A small solid wheel helps a robot over door sills and turns only while it touches one. Its plain plastic bearing has a 12 mm bore and is 38 mm long. Design what it turns on, between two sheet-steel fork cheeks that an M8 bolt and lock nut pull together. The wheel takes up to 400 N, on floors that are mopped wet, and 20 are needed a year.

The bolt has to be tight, yet the wheel must stay free. A tube round the bolt does both, since the cheeks clamp on the tube's ends and the wheel turns on its outside.

The tube is 39 mm long, which leaves the 38 mm bearing 1 mm of end float. Its outside is 11.8 mm for 0.2 mm of play in the bearing, and its 8.2 mm bore slips over the M8 bolt.

With 400 N spread along it, the bending moment is 400 × 39/8 = 1.95 N m. The tube's section modulus is about 124 mm³, so the bending stress is 16 MPa even without the bolt's help.

The bolt's own pull loads the tube far more. At the 25 N m usual for an M8 bolt of class 8.8 it is about 25/(0.2 × 0.008) = 15.6 kN, which is 276 MPa on the tube's 56.5 mm², and soft 303 yields from about 200 MPa. So the bolt is tightened to only 12 N m: that gives about 7.5 kN and 133 MPa, or 149 MPa with the bending, and the lock nut keeps it from working loose. The threads stay dry, as oil can bring the 0.2 down to 0.15, and the pull would then be 10 kN and the stress 193 MPa with the bending, just under the yield.

I turn it from 303 stainless bar, drill it through and part it off. Stainless needs no plating, which would wear off under the bearing and then rust on wet floors.

The model, in CadQuery:

```python
"""Sill axle."""

import cadquery as cq

SILL_HUB = (30, 38)
SILL_BUSH = (12, 20)
SILL_AXLE = (8.2, SILL_BUSH[0] - 0.2, SILL_HUB[1] + 1)  # a tube that the bolt clamps between the fork's cheeks: bore, outside, length

bore, outside, length = SILL_AXLE

result = (
    cq.Workplane("XY")
    .workplane(offset=-length / 2)
    .circle(outside / 2)
    .circle(bore / 2)
    .extrude(length)
)
```
